Body of a small servo motor; 8,000 a year. Distances run rearward from the mounting face.

- Machine: pilot 40 j6, 2.5 mm high; 58 mm square; four M4 bolts on the diagonals, 63 mm circle, heads rearward
- Front bearing 32 x 9 mm from 5 mm, circlip before it; 29.2 mm rotor enters from the front
- Stator 51.08 mm, 23 to 41.9 mm; its ends reach forward to 15 mm; 3 mm pin from below at 40.3 mm
- Bearing shield 52.8 mm, resting at 53 mm; 3 mm dowel from above at 55.2 mm, 10.5 mm left of centre seen from the rear; nut M54 x 1, 59 to 63.5 mm, 4 kN
- Cover: 54.2 mm bore, joint at 92.5 mm
- Connector 29 mm above the axis, at 75.5 mm: 25 mm square, four M3 screws, threads precoated to seal, on a 28 mm circle, 16 mm grommet
- Earth screw M3 inside
- 150 N on shaft end, 55 W heat, IP54

Flange, drum, connector pad and bearing boss all differ in section, so I die cast them as one piece in A380, which also carries the heat to the flange. Paint covers the outside; the seats are turned bare.

Apart from the thread's relief groove, the bores behind the bearing only widen toward the rear: 51, 51.8, 52.8, M54, 54.2 mm. Stator, shield, ring nut and cover then all go in from the rear. The stator has 0.08 mm of grip, so the housing is heated to let it in. A cored pocket behind and round the boss makes room for the coil heads and saves metal.

The drum is relieved at each corner for the M4 heads, and the pad's wings are 4 mm thick and cut away beneath, so a key reaches the upper bolts. Shallow scoops beside the rear flats stop 28.3 mm from the axis, which leaves 1.2 mm over the rear bore. The earth screw's seat lies in the thick metal under the pad, tilted so that a driver reaches it through the rear mouth.

The model, in build123d:

```python
"""Housing. z runs rearward from the mounting face and y up; a name that ends in _Y is a distance along z."""

import functools
import math
from build123d import *

FRAME = 58
AXIS_Z = FRAME / 2
FLANGE_T, FLANGE_CORNER_D = 6.5, 74
PILOT_D, PILOT_H = 40, 2.5  # IEC 60072 spigot, 40 j6
BOLT_CIRCLE, BOLT_HOLE, BOLT_SINK = 63, 4.8, 5.6
RELIEF_D, RELIEF_R, RELIEF_END_Y, BOLT_SEAT_Y, BOLT_SEAT_DRAFT = 55.4, 6, 22.5, 6.4, 1  # room for the heads of ISO 4762 M4 bolts
HOUSING_L = 92.5
DRUM_FRONT_D, DRUM_REAR_D = 59, 57.4
FLAT_W, REAR_FLAT_W, STEP_Y, CREASE_Y, REAR_LEAN = 32, 21, 63.5, 61.5, 1
PAD_Y, PAD_END_Y, PAD_T, PAD_NECK_W, PAD_RAKE = 63, 88.5, 4, 41, 10
SCOOP_FROM, SCOOP_TO, SCOOP_END_Y = 12, 16.5, 76  # beside the rear flats, above and below the axis
SCOOP_FLOOR_D = 56.6  # shallow, to leave a wall over the rear bore
DRAFT, BLEND_R, EDGE_R, CORE_R = 2, 1.2, 0.6, 1.5
CHAMFER, SMALL_CHAMFER = 0.5, 0.3
BOSS_END_Y, BOSS_D, POCKET_Y, POCKET_D, POCKET_DRAFT = 16, 39, 4.5, 49.6, 3  # cored pocket round the bearing boss
STATOR_WAY, STATOR_LEAD_IN, SHIELD_SEAT, REAR_BORE = 51.8, 1.5, 52.8, 54.2  # the bore widens by steps toward the rear
EARTH_R, EARTH_ANGLE, EARTH_Y, EARTH_LEAN, EARTH_TILT = 29.3, 123, 72, -30, 25  # seat in the thick wall under the pad, aimed out of the rear mouth
EARTH_SEAT_D, EARTH_RUN, EARTH_TAP, EARTH_DRILL = 6.4, 20, 6, 7.5
LEAD_HOLE = 16
TAP_DRILL = {2.5: 2.05, 3: 2.5, 54: 52.95}
TAP_DEPTH, DRILL_DEPTH, DRILL_POINT = 8, 10, 140
FRONT_BORE = 15
FRONT_OD = 32
FRONT_W = 9
FRONT_BEARING_Y = 5
CLIP_GROOVE_W = 1.3
CLIP_GROOVE_D = 33.7
DOWEL_GRIP = 0.02
STATOR_D, STATOR_BORE = 51, 30
SHEET_T, SHEETS, STACK_Y = 0.35, 54, 23
STACK_L = SHEET_T * SHEETS
STACK_END_Y = STACK_Y + STACK_L
GUIDE_PIN_D = 3
GUIDE_PIN_Y = 40.3
SHIELD_Y = 53
SHIELD_T = 6
DOWEL_D = 3
DOWEL_X = -10.5
DOWEL_Y = SHIELD_Y + 2.2
NUT_D = 54
NUT_L = 4.5
NUT_RELIEF = 1.5
NUT_Y = SHIELD_Y + SHIELD_T
CONNECTOR_Y = 75.5
BASE_CIRCLE = 28
ON_BASE = (Align.CENTER, Align.CENTER, Align.MIN)
UPWARD = (Align.CENTER, Align.MIN)


def tan(angle):
    return math.tan(math.radians(angle))


def polar(radius, angle):
    return radius * math.cos(math.radians(angle)), radius * math.sin(math.radians(angle))


def circle_of(diameter, count, start):
    return [polar(diameter / 2, start + k * 360 / count) for k in range(count)]


FLANGE_HOLES = circle_of(BOLT_CIRCLE, 4, 45)
BASE_SCREWS = circle_of(BASE_CIRCLE, 4, 45)
EARTH_SEAT = Location((*polar(EARTH_R, EARTH_ANGLE), EARTH_Y), EARTH_LEAN) * Rot(0, EARTH_TILT, 0)


def half_section(points, rounded=(), radius=0):
    """A sketch to revolve about z, from (radius, z) corners."""
    with BuildSketch(Plane.XZ) as section:
        with BuildLine():
            Polyline(*points, close=True)
        make_face()
        if rounded:
            fillet([section.vertices().sort_by_distance(corner)[0] for corner in rounded], radius)
    return section.sketch


def ring(outside, inside, z=0):
    with BuildSketch(Plane.XY.offset(z)) as sketch:
        Circle(outside / 2)
        Circle(inside / 2, mode=Mode.SUBTRACT)
    return sketch.sketch


def blind_m3(tapped=TAP_DEPTH, drilled=DRILL_DEPTH):
    """A tapped hole that goes down from z = 0, with the drilled hole and its point under the thread."""
    core = TAP_DRILL[3] / 2
    with BuildPart() as hole:
        revolve(half_section([(0, 0), (1.5, 0), (1.5, -tapped), (core, -tapped), (core, -drilled), (0, -drilled - core / tan(DRILL_POINT / 2))]))
    return hole.part


def creases(builder, kind):
    """The sharp edges at which other faces run into the faces of that kind."""
    borders = [(face, set(face.edges())) for face in builder.faces()]
    found = [edge for face, edges in borders if face.geom_type == kind for other, others in borders if other is not face for edge in edges & others
             if face.normal_at(edge @ 0.5).dot(other.normal_at(edge @ 0.5)) < 0.98]
    return sorted(found, key=lambda edge: tuple(edge @ 0.5))


@functools.cache
def housing_skin():
    """The outside of the housing: a drum with four flats and relieved corners, the square flange and the connector pad."""
    half, over, slope = FRAME / 2, 4, tan(DRAFT)
    with BuildPart() as side_flat:
        with BuildSketch(Plane.YZ.offset(half - 2 * over)) as outline:
            Rectangle(FLAT_W, STEP_Y, align=UPWARD)
            Rectangle(REAR_FLAT_W, HOUSING_L + 2 * over, align=UPWARD)
            fillet(outline.vertices().group_by(Axis.Y)[1], CORE_R)
        extrude(amount=3 * over)
        draft(side_flat.faces().sort_by(Axis.X)[1:-1], Plane.YZ.offset(half), DRAFT)
    with BuildPart() as pad:
        with BuildSketch(Plane.XZ):
            Polygon((0, PAD_Y - half * slope), (half + over, PAD_Y + over * slope),
                    (half + over, PAD_END_Y - over * tan(PAD_RAKE)), (0, PAD_END_Y + half * tan(PAD_RAKE)), align=None)
            mirror(about=Plane.YZ)
        extrude(amount=half + over, dir=(0, 1, 0))
        with BuildSketch() as under_wing:  # leaves a way for the key to the upper flange bolts
            Polygon((PAD_NECK_W / 2, 0), (FRAME, 0), (FRAME, half - PAD_T + half * slope),
                    (PAD_NECK_W / 2, half - PAD_T - (half - PAD_NECK_W / 2) * slope), align=None)
            fillet(under_wing.vertices().group_by(Axis.X)[0].sort_by(Axis.Y)[-1], 2)
            mirror(about=Plane.YZ)
        extrude(amount=2 * HOUSING_L, dir=(0, 0, 1), mode=Mode.SUBTRACT)
        fillet([e for e in pad.edges() if abs((e @ 0 - e @ 1).Z) < over and 1 < abs(e.center().X) < half], 1)
    with BuildPart() as reliefs:
        with BuildSketch() as corners:
            apex = Vector(polar(RELIEF_D / 2 + RELIEF_R - RELIEF_R / math.sin(math.radians(45 + DRAFT)), 45))
            Polygon(apex, apex + polar(half, -DRAFT), apex + polar(half, 90 + DRAFT), align=None)
            fillet(corners.vertices().sort_by_distance(apex)[0], RELIEF_R)
            mirror(about=Plane.YZ)
            mirror(about=Plane.XZ)
        extrude(amount=STEP_Y, dir=(0, 0, 1))
        seat = [(r, BOLT_SEAT_Y + (FLANGE_CORNER_D / 2 - r) * tan(BOLT_SEAT_DRAFT)) for r in (RELIEF_D / 2 - 1, FRAME)]
        rake = [(r, RELIEF_END_Y + r - RELIEF_D / 2) for r, _ in reversed(seat)]
        revolve(half_section([*seat, *rake]), mode=Mode.INTERSECT)
    with BuildPart() as scoops:
        with BuildSketch(Plane.YZ.offset(half)), Locations((SCOOP_FROM, STEP_Y + 1)):
            Rectangle(SCOOP_TO - SCOOP_FROM, SCOOP_END_Y - STEP_Y, align=Align.MIN)
        extrude(amount=-2 * over, taper=POCKET_DRAFT)
        floor = SCOOP_FLOOR_D / 2
        revolve(half_section([(floor, STEP_Y), (floor + over, STEP_Y), (floor + over, SCOOP_END_Y + over), (floor, SCOOP_END_Y)]), mode=Mode.INTERSECT)
        mirror(about=Plane.YZ)
        mirror(about=Plane.XZ)
    with BuildPart() as skin:
        root = (DRUM_FRONT_D / 2, FLANGE_T + (FLANGE_CORNER_D - DRUM_FRONT_D) / 2 * slope)
        revolve(half_section([(0, -over), (FRAME, -over), (FRAME, FLANGE_T - (FRAME - FLANGE_CORNER_D / 2) * slope), root,
                              (DRUM_REAR_D / 2, HOUSING_L + over), (0, HOUSING_L + over)], [root], 2))
        with PolarLocations(0, 2):
            add(side_flat.part)
        Box(FLAT_W, FRAME + 2 * over, STEP_Y + over, align=ON_BASE)
        Box(FLAT_W, half + over, HOUSING_L + 2 * over, align=(Align.CENTER, Align.MAX, Align.MIN))
        split(bisect_by=Plane.XY.offset(HOUSING_L + over / 2), keep=Keep.BOTTOM)
        fillet([e for e in creases(skin, GeomType.CONE) if 2 * FLANGE_T < e.center().Z < CREASE_Y and e.length > FLAT_W], BLEND_R)
        add(pad.part)
        with BuildSketch(Plane.XZ):  # everything ends flush with the frame's square
            rear = half - (HOUSING_L - CREASE_Y) * tan(REAR_LEAN)
            Polygon((-half, 0), (half, 0), (half, CREASE_Y), (rear, HOUSING_L), (-rear, HOUSING_L), (-half, CREASE_Y), align=None)
        extrude(amount=half, both=True, mode=Mode.INTERSECT)
        flats = [f for f in skin.faces().filter_by(GeomType.PLANE) if abs(f.normal_at().Z) < 0.02 and f.normal_at().dot(f.center()) > half - 1]
        fillet([e for f in flats for e in f.edges() if FLANGE_T + 1 < e.center().Z < HOUSING_L - 0.1 and abs(e.center().Y) > 1], EDGE_R)
        add([reliefs.part, scoops.part], mode=Mode.SUBTRACT)
    return skin.part


def cored_pocket():
    """Half section of the room in front of the stator."""
    floor = [(BOSS_D / 2 + (BOSS_END_Y - POCKET_Y) * tan(POCKET_DRAFT), POCKET_Y), (POCKET_D / 2 - (STACK_Y - POCKET_Y) * tan(POCKET_DRAFT), POCKET_Y)]
    lip = (BOSS_D / 2, BOSS_END_Y)
    return half_section([(0, BOSS_END_Y), lip, *floor, (POCKET_D / 2, STACK_Y), (0, STACK_Y)], [lip, *floor], CORE_R)


def rear_bore(thread=NUT_D):
    """(radius, z) from the rear mouth inward: seat of the cover, thread of the ring nut, seat of the shield, way and seat of the stator."""
    mouth, nut_end, relief = REAR_BORE / 2, NUT_Y + NUT_L, NUT_Y - NUT_RELIEF
    return [(mouth + SMALL_CHAMFER, HOUSING_L), (mouth, HOUSING_L - 1), (mouth, nut_end), (thread / 2, nut_end - mouth + thread / 2), (thread / 2, NUT_Y),
            (SHIELD_SEAT / 2, relief), (SHIELD_SEAT / 2, SHIELD_Y), (STATOR_WAY / 2, SHIELD_Y), (STATOR_WAY / 2, STACK_END_Y + STATOR_LEAD_IN),
            (STATOR_D / 2, STACK_END_Y), (STATOR_D / 2, STACK_Y)]


seat, shoulder = FRONT_OD / 2, FRONT_BEARING_Y + FRONT_W
with BuildPart() as housing:
    add(housing_skin())
    revolve(half_section([(0, 0), (0, -PILOT_H), (PILOT_D / 2 - SMALL_CHAMFER, -PILOT_H), (PILOT_D / 2, SMALL_CHAMFER - PILOT_H), (PILOT_D / 2, 0)]))
    corner = FLANGE_CORNER_D / 2
    revolve(half_section([(corner - CHAMFER, 0), (FRAME, 0), (FRAME, 2 * FLANGE_T), (corner, 2 * FLANGE_T), (corner, CHAMFER)]), mode=Mode.SUBTRACT)
    # Bearing seat, way for the rotor, and the stepped bore behind them
    revolve(half_section([(0, -PILOT_H), (seat + SMALL_CHAMFER, -PILOT_H), (seat, SMALL_CHAMFER - PILOT_H), (seat, shoulder),
                          (STATOR_BORE / 2, shoulder), (STATOR_BORE / 2, STACK_Y), *reversed(rear_bore()), (0, HOUSING_L)]), mode=Mode.SUBTRACT)
    revolve(cored_pocket(), mode=Mode.SUBTRACT)
    extrude(ring(CLIP_GROOVE_D, FRONT_BORE, FRONT_BEARING_Y), -CLIP_GROOVE_W, mode=Mode.SUBTRACT)
    extrude(ring(REAR_BORE, STATOR_BORE, NUT_Y), -NUT_RELIEF, mode=Mode.SUBTRACT)
    with Locations(Plane.YX), Locations(*FLANGE_HOLES):
        CounterSinkHole(BOLT_HOLE / 2, BOLT_SINK / 2, FLANGE_T + 3, 90)
    with BuildSketch(Plane.XZ.offset(-AXIS_Z)):  # leads, M3 for the connector, dowel
        with Locations((0, CONNECTOR_Y)):
            Circle(LEAD_HOLE / 2)
            with Locations(*BASE_SCREWS):
                Circle(1.5)
        with Locations((DOWEL_X, DOWEL_Y)):
            Circle((DOWEL_D - DOWEL_GRIP) / 2)
    extrude(amount=AXIS_Z / 2, mode=Mode.SUBTRACT)
    with BuildSketch(Plane.XZ.offset(AXIS_Z)), Locations((0, GUIDE_PIN_Y)):
        Circle((GUIDE_PIN_D - DOWEL_GRIP) / 2)
    extrude(amount=-AXIS_Z / 2, mode=Mode.SUBTRACT)
    with Locations(EARTH_SEAT):
        Cylinder(EARTH_SEAT_D / 2, EARTH_RUN, align=ON_BASE, mode=Mode.SUBTRACT)
        add(blind_m3(EARTH_TAP, EARTH_DRILL), mode=Mode.SUBTRACT)

result = housing.part
```
